This end shield closes the rear of a servo motor and carries its bearing and encoder. From the housing joint (rearward positive) it centres in a 120 mm bore, holds a 47 x 14 mm bearing ring with its front face at -9.5 mm, clears a plug reaching -2.3 mm (radius 37 to 53, at 45°) and a 24 mm hub turning through it, and at +10 mm seats a 59.5 mm encoder base, with a 2.5 mm peg at (0, 26.5), and a cover bored 70 mm; M5 screws pass at (-36, 57.5) and every 90° on, and M3 screws enter on circles of 84 mm (four from 45°, cover), 53 mm (three from 60°, encoder) and, from the front, 55 mm (three from 90°, bearing clamp). It continues the housing's lugged 130 mm outline, bears 350 N across and 351 N along the shaft, seals to IP67, and 30,000 are needed yearly.

One casting carries bearing, encoder and both seals, so that no joint lies between them. At 30,000 a year I die-cast it in A380, with 1.5° of draft outside, and turn only the seats.

The web is 4.5 mm thick. Eight ribs tie the bearing boss to the spigot; they and the cover-screw bosses end at -1.5 mm, which leaves the plug 0.8 mm.

The bearing bore is 47.02 mm and ends on a shoulder at +4.5 mm. The boss stops at -9.3 mm, so the ring stands 0.2 mm proud and the clamp bears on it first. Behind the shoulder a lip of 25 mm bore leaves 0.5 mm round the hub and keeps grease from the encoder.

Both spigots, 119.95 and 69.95 mm, carry grooves 1.6 mm deep for 2 mm O-rings. The M5 holes lie outside the large one and need no seal. The lugs are cored 5 mm deep, except where those screws clamp.

CAD program (FreeCAD, mm):

```python
"""Rear shield. Origin on the face that meets the housing."""

import FreeCAD as App
import Part
from FreeCAD import Vector
from math import atan2, cos, degrees, radians, sin, sqrt, tan

FRAME, LENGTH = 130, 172
LUG_IN, LUG_OUT, LUG_R = 30, 43, 1.5
GROOVE_W, GROOVE_DEPTH = 4.5, 7
SHIELD_T = 10
COVER_H = 42.5
Z_COVER = LENGTH - COVER_H
Z_REAR = Z_COVER - SHIELD_T
TIE_X = 36
TIE_Y = 57.5
TIE_HOLE = 5.5
TIE_BOSS_D = 10
TIES = [(-TIE_X, TIE_Y), (TIE_Y, TIE_X), (TIE_X, -TIE_Y), (-TIE_Y, -TIE_X)]
DRAFT, CORE_DRAFT = 1.5, 3
STATOR_SEAT = 120
COVER_SEAT = 70
SPIGOT_H, SPIGOT_WALL, SPIGOT_PLAY, LEAD_IN = 6, 3.5, 0.05, 0.5
GLAND_W = 2.7
GLAND_DEPTH = 1.6
GLAND_AT = 3
WEB_T = 4.5
RIB_T = 3
RIBS = 8
REAR_RIB_H = 7
LUG_RIM = 2.2
LUG_POCKET_H = 5
TOP_POCKET_FROM = 14
REAR_BEARING = (20, 47, 14, 4.3, 7.94)
Z_REAR_BEARING = 110
REAR_BOSS_D = 58
SEAT_PLAY = 0.02
REAR_RELIEF_D, REAR_RELIEF_H, LIP_D = 40, 1, 25
RETAINER_PCD = 55
RING_PROUD = 0.2
LOBE_D = 7
COVER_PCD = 84
REGISTER_D = 60
HOLDER_PCD = 53
CLOCK_PEG_L = 2
CLOCK_HOLE = 3
TAP_DRILL = {3: 2.5, 4: 3.3, 5: 4.2, 6: 5}
PITCH = {3: 0.5, 4: 0.7, 5: 0.8, 6: 1}
COVER_TAP_DEPTH = 8
HOLDER_TAP_DEPTH = 6
RETAINER_TAP_DEPTH = 6.5
ORIGIN, X_AXIS, Z_AXIS = Vector(0, 0, 0), Vector(1, 0, 0), Vector(0, 0, 1)


def polar(r, angle):
    return r * cos(radians(angle)), r * sin(radians(angle))


def ring_of(d, count, start=0):
    return [polar(d / 2, start + 360 / count * k) for k in range(count)]


def slope(angle):
    return tan(radians(angle))


COVER_SCREWS = ring_of(COVER_PCD, 4, 45)
HOLDER_ANGLE = 60
HOLDER_SCREWS = ring_of(HOLDER_PCD, 3, HOLDER_ANGLE)
CLOCK_PEG = (0, HOLDER_PCD / 2)
RETAINER_SCREWS = ring_of(RETAINER_PCD, 3, 90)


def turned(points):
    """A half section (radius, z) revolved about Z."""
    corners = [Vector(r, 0, z) for r, z in points]
    return Part.Face(Part.makePolygon(corners + corners[:1])).revolve(ORIGIN, Z_AXIS, 360)


def drafted(section, height, angle):
    """A section on the XY plane, drawn up to a height with its walls leaning in.

    The section is a counterclockwise list of arcs (x, y, radius, start, end), joined by tangent lines.
    Start and end are the directions of the outward normal; a hollow arc has a negative radius.
    """
    def point(arc, direction, z):
        dx, dy = polar(arc[2] - z * slope(angle), direction)
        return Vector(arc[0] + dx, arc[1] + dy, z)

    faces, bottom, top = [], [], []
    for arc, following in zip(section, section[1:] + section[:1]):
        x, y, _, start, end = arc
        first = min(start, end)
        side = Part.makeLine(point(arc, first, 0), point(arc, first, height))
        faces.append(side.revolve(Vector(x, y, 0), Z_AXIS, abs(end - start)))
        for rim, z in ((bottom, 0), (top, height)):
            a, b = point(arc, end, z), point(following, following[3], z)
            rim.append(Part.Arc(point(arc, start, z), point(arc, (start + end) / 2, z), a).toShape())
            if a.distanceToPoint(b) > 1e-6:
                rim.append(Part.makeLine(a, b))
        a, b = point(arc, end, 0), point(following, following[3], 0)
        if a.distanceToPoint(b) > 1e-6:
            c, d = point(following, following[3], height), point(arc, end, height)
            faces.append(Part.Face(Part.makePolygon([a, b, c, d, a])))
    faces += [Part.Face(Part.Wire(bottom)), Part.Face(Part.Wire(top))]
    return Part.makeSolid(Part.Shell(faces))


def tapped(d, depth):
    """The room of a blind tapped hole that goes down from the origin: thread, three more pitches of core hole, drill point."""
    core, floor = TAP_DRILL[d] / 2, depth + 3 * PITCH[d]
    return turned([(0, 0), (d / 2, 0), (d / 2, -depth), (core, -depth), (core, -floor), (0, -floor - core * slope(20))])


def spigot_outline(seat, z, way):
    """The outside of a spigot with its O-ring gland, from its root at z to its chamfered tip."""
    r, root = (seat - SPIGOT_PLAY) / 2, seat / 2 - GLAND_DEPTH
    near, far = GLAND_AT - GLAND_W / 2, GLAND_AT + GLAND_W / 2
    return [(x, z + way * h) for x, h in [(r, 0), (r, near), (root, near), (root, far), (r, far), (r, SPIGOT_H - LEAD_IN), (r - LEAD_IN, SPIGOT_H)]]


def body_section():
    """A round with two lugs at each corner, and a flat top between two grooves."""
    half, r = FRAME / 2, LUG_R
    edge = half - r
    # hollow fillets where the lugs meet the round
    in_y, out_y = LUG_IN - r, LUG_OUT + r
    in_x, out_x = sqrt((half + r) ** 2 - in_y ** 2), sqrt((half + r) ** 2 - out_y ** 2)
    in_a, out_a = degrees(atan2(in_y, in_x)), degrees(atan2(out_y, out_x))
    round_side = [(in_x, -in_y, -r, 90, -in_a), (0, 0, half, -in_a, in_a), (in_x, in_y, -r, in_a, -90)]
    groove_x, groove_y = half - GROOVE_DEPTH + GROOVE_W / 2, LUG_IN - GROOVE_W / 2
    flat_end = LUG_IN - GROOVE_W - r
    flat_side = [
        (groove_x, -groove_y, -GROOVE_W / 2, 90, -90),
        (edge, -flat_end, r, -90, 0),
        (edge, flat_end, r, 0, 90),
        (groove_x, groove_y, -GROOVE_W / 2, 90, -90),
    ]
    section = []
    for turn in (0, 90, 180, 270):
        side = [
            (edge, -LUG_OUT + r, r, -90, 0),
            (edge, -LUG_IN - r, r, 0, 90),
            *(flat_side if turn == 90 else round_side),
            (edge, LUG_IN + r, r, -90, 0),
            (edge, LUG_OUT - r, r, 0, 90),
            (out_x, out_y, -r, 90, out_a),
            (0, 0, half, out_a, 90 - out_a),
            (out_y, out_x, -r, 90 - out_a, 0),
        ]
        c, s = cos(radians(turn)), sin(radians(turn))
        section += [(x * c - y * s, x * s + y * c, radius, a + turn, b + turn) for x, y, radius, a, b in side]
    return section


def bore_outline(mouth, way, *steps, lead=(LEAD_IN, LEAD_IN)):
    """(radius, z) of a stepped bore, from its chamfered mouth inward; steps are (diameter, z of its floor)."""
    points = [(steps[0][0] / 2 + lead[0], mouth)]
    z = mouth + way * lead[1]
    for d, floor in steps:
        points += [(d / 2, z), (d / 2, floor)]
        z = floor
    return points


def room(outline):
    """The solid between an outline and the axis."""
    return turned([(0, outline[0][1]), *outline, (0, outline[-1][1])])


REAR_BOSS_TIP = Z_REAR_BEARING + RING_PROUD - Z_REAR
REAR_SHOULDER = Z_REAR_BEARING + REAR_BEARING[2] - Z_REAR
REAR_BORE = bore_outline(REAR_BOSS_TIP, 1, (REAR_BEARING[1] + SEAT_PLAY, REAR_SHOULDER), (REAR_RELIEF_D, REAR_SHOULDER + REAR_RELIEF_H), (LIP_D, SHIELD_T))
REGISTER = bore_outline(SHIELD_T + SPIGOT_H, -1, (REGISTER_D, SHIELD_T))


def pocket(left, right, top):
    """A pocket between the stator seat's wall and a straight top, with rounded corners."""
    r, wall = 1.2, STATOR_SEAT / 2 + 0.8
    x1, x2 = left + r, right - r
    y1, y2 = sqrt((wall + r) ** 2 - x1 ** 2), sqrt((wall + r) ** 2 - x2 ** 2)
    a1, a2 = 180 + degrees(atan2(y1, x1)), 180 + degrees(atan2(y2, x2))
    section = [
        (x2, top - r, r, 0, 90),
        (x1, top - r, r, 90, 180),
        (x1, y1, r, 180, a1),
        (0, 0, -wall, a1, a2),
        (x2, y2, r, a2, 360),
    ]
    return drafted(section, LUG_POCKET_H, CORE_DRAFT)


def lug_pockets():
    """The rear shield's lugs and the ends of its flat top are cored from the joint face; the body screws clamp through solid metal."""
    top = FRAME / 2 - LUG_RIM
    near, far = LUG_IN + LUG_RIM, LUG_OUT - LUG_RIM
    top_end = LUG_IN - GROOVE_W - LUG_RIM
    pockets = [pocket(TOP_POCKET_FROM, top_end, top), pocket(-top_end, -TOP_POCKET_FROM, top)]
    for lug in (pocket(near, far, top), pocket(-far, -near, TIE_Y - TIE_BOSS_D / 2 + 1)):
        pockets += [lug.rotated(ORIGIN, Z_AXIS, turn) for turn in (0, 90, 180, 270)]
    return pockets


floor, inside = SHIELD_T - WEB_T, STATOR_SEAT / 2 - SPIGOT_WALL
boss_h = floor - REAR_BOSS_TIP

shield = drafted(body_section(), SHIELD_T, DRAFT)
shield = shield.makeFillet(0.8, [e for e in shield.Edges if e.BoundBox.ZMin > SHIELD_T - 0.01])
shield = shield.fuse(room(spigot_outline(STATOR_SEAT, 0, -1))).removeSplitter()

# hollow, bearing boss, ribs, screw bosses and cored lugs
hollow_h = SPIGOT_H + floor
shield = shield.cut(Part.makeCone(inside, inside - hollow_h * slope(DRAFT), hollow_h, Vector(0, 0, -SPIGOT_H)))
boss = Part.makeCone(REAR_BOSS_D / 2, REAR_BOSS_D / 2 + boss_h * slope(CORE_DRAFT), boss_h, Vector(0, 0, REAR_BOSS_TIP))
shield = shield.fuse(boss).removeSplitter()
shield = shield.makeFillet(1.5, [e for e in shield.Edges if isinstance(e.Curve, Part.Circle) and abs(e.CenterOfMass.z - floor) < 0.01])

rib_tip, rib_inset = floor - REAR_RIB_H, REAR_RIB_H * slope(CORE_DRAFT)
rib_from, rib_half = REAR_BOSS_D / 2 - 1, (RIB_T + 0.5) / 2
rib = Part.Face(Part.makePolygon([
    Vector(rib_from, -rib_half, floor),
    Vector(rib_from, rib_half, floor),
    Vector(rib_from, rib_half - rib_inset, rib_tip),
    Vector(rib_from, -rib_half + rib_inset, rib_tip),
    Vector(rib_from, -rib_half, floor),
])).extrude(Vector(inside - REAR_BOSS_D / 2 + 2, 0, 0))
ribs = [rib.rotated(ORIGIN, Z_AXIS, 360 / RIBS * k) for k in range(RIBS)]
screw_bosses = [Part.makeCone(4 - rib_inset, 4, REAR_RIB_H, Vector(x, y, rib_tip)) for x, y in COVER_SCREWS]
shield = shield.multiFuse(ribs + screw_bosses).removeSplitter()
lobes = [Part.makeCone(LOBE_D / 2, LOBE_D / 2 + boss_h * slope(CORE_DRAFT), boss_h, Vector(x, y, REAR_BOSS_TIP)) for x, y in RETAINER_SCREWS]
shield = shield.multiFuse(lobes).removeSplitter()
shield = shield.cut(lug_pockets())

# the cover's spigot, with the encoder's register inside it
shield = shield.fuse(turned(spigot_outline(COVER_SEAT, SHIELD_T, 1) + REGISTER)).removeSplitter()

# bearing seat; the lip behind it keeps grease off the code disc
shield = shield.cut(room(REAR_BORE))

holes = [Part.makeCylinder(TIE_HOLE / 2, SHIELD_T + 2, Vector(x, y, -1)) for x, y in TIES]
for places, depth in ((COVER_SCREWS, COVER_TAP_DEPTH), (HOLDER_SCREWS, HOLDER_TAP_DEPTH)):
    hole = tapped(3, depth)
    holes += [hole.translated(Vector(x, y, SHIELD_T)) for x, y in places]
clock_depth = CLOCK_PEG_L + 0.5
holes.append(Part.makeCylinder(CLOCK_HOLE / 2, clock_depth, Vector(*CLOCK_PEG, SHIELD_T - clock_depth)))
hole = tapped(3, RETAINER_TAP_DEPTH).rotated(ORIGIN, X_AXIS, 180)
holes += [hole.translated(Vector(x, y, REAR_BOSS_TIP)) for x, y in RETAINER_SCREWS]
# the clock peg's hole and a retainer screw share an axis plane, so the holes are cut one by one
for hole in holes:
    shield = shield.cut(hole)

result = shield.removeSplitter()
Part.show(result)
```
